Two sensors sit behind the left front corner of a scrubber's hood and must stay on the chassis when the hood draws off forward. Datum: robot's centre line, x left, y rearward, z from the floor.

The sonar has a body of 24.9 mm and a 32 mm flange. The flange seats at (243, −425, 142), facing 51 degrees left of straight ahead and 8 degrees up. The hood's outer face is 10 mm ahead of that seat; the hood is 3 thick, and has a 35 mm hole on the sonar's axis.

The drop sensor looks straight down. Its flat top lies at z 110, centred at (228, −432), with 4.5 mm ear holes at (243, −420) and (213, −444).

The chassis plate's outer face is x 184, with M4 threads at y −420 and −396, z 172. Each sensor weighs 15 g. It's splashed, and shaken by brushes. 300 a year.

The sonar's seat is turned and tilted while the other two faces are square. A folded sheet could follow them with two plain bends, but the second runs on a slanted line and 8 degrees past square, and has to be set by itself. The load is only 30 g. One piece in printed nylon gives all three faces at once and doesn't rust.

A 4 mm flange lies on the chassis plate, 44 mm long, with two 4.5 mm holes. From its foot a shelf 8 mm thick reaches out over the drop sensor. The thickness gives depth for two melted-in M4 inserts, in holes 6.5 mm deep. A 12 mm hole passes the sensor's lead.

From the shelf a 4 mm plate, 36 mm wide, rises square to the sonar's axis. Its 25.1 mm hole takes the body, and the flange is glued to its face. Nothing touches the hood, which can draw off freely.

The part in CadQuery (millimetres):

```python
"""Left corner bracket."""

import cadquery as cq

SONAR_Z = 143
SONAR_D = 25
CORNER_SONAR = cq.Plane((250.5, -431, SONAR_Z), (0.63, 0.77, 0), (0.76, -0.62, 0.14))
CLEAR = {3: 3.4, 4: 4.5, 5: 5.5, 6: 6.6, 8: 9}  # ISO 273 medium

PLATE = 4  # stainless sheet of the chassis
SIDE_X = 180  # inner face of the side plates
SIDE_OUT = SIDE_X + PLATE
CORNER_Z, CORNER_T, CORNER_SINK = 110, 8, 10  # shelf of the corner brackets; depth of their sonars behind the hood's face
DROP_SENSOR_AT, DROP_SENSOR_TURN, DROP_SENSOR_LENGTH = (228, -432, CORNER_Z), 40, 24
EAR = 14
CORNER_SCREW_Y, CORNER_SCREW_Z = (-420, -396), 172


def span(x, y, z):
    """The box between these ends."""
    return cq.Workplane("XY", origin=(x[0], y[0], z[0])).box(x[1] - x[0], y[1] - y[0], z[1] - z[0], centered=False)


def make_left_corner_bracket():
    """Holds a sonar behind the hood's corner, and under it a drop sensor ahead of the wheel's track."""
    front, rear = CORNER_SCREW_Y[0] - 10, CORNER_SCREW_Y[1] + 10

    # sonar plate, round at its upper corners and trimmed level inside the shelf
    seat = (
        cq.Workplane(CORNER_SONAR)
        .workplane(offset=-CORNER_SINK)
        .moveTo(-18, -34)
        .lineTo(18, -34)
        .lineTo(18, 4)
        .tangentArcPoint((-14, 14))
        .lineTo(-4, 18)
        .tangentArcPoint((-14, -14))
        .close()
        .moveTo(0, 0)
        .circle(SONAR_D / 2 + 0.05)
        .extrude(-4)
        .cut(span((200, 300), (-490, -370), (CORNER_Z - 20, CORNER_Z + 1)))
    )

    shelf = (
        cq.Workplane("XY", origin=(0, 0, CORNER_Z))
        .polyline([(SIDE_OUT, rear), (SIDE_OUT, front), (211, -458), (236, -444), (258, -416), (258, -408), (210, rear)])
        .close()
        .moveTo(205, -405)  # the sensor's lead
        .circle(6)
        .extrude(CORNER_T)
    )
    wall = span((SIDE_OUT, SIDE_OUT + 4), (front, rear), (CORNER_Z, CORNER_SCREW_Z + 10))

    corner_screws = (
        cq.Workplane("YZ", origin=(SIDE_OUT, 0, 0))
        .pushPoints([(y, CORNER_SCREW_Z) for y in CORNER_SCREW_Y])
        .circle(CLEAR[4] / 2)
        .extrude(4)
    )
    ear_x = (DROP_SENSOR_LENGTH + EAR) / 2
    ear_screws = (
        cq.Workplane("XY", origin=DROP_SENSOR_AT)
        .transformed(rotate=(0, 0, DROP_SENSOR_TURN))
        .pushPoints([(ear_x, 0), (-ear_x, 0)])
        .circle(5 / 2)
        .extrude(6.5)
    )
    return seat.union(shelf).union(wall).cut(corner_screws).cut(ear_screws)


result = make_left_corner_bracket()
```
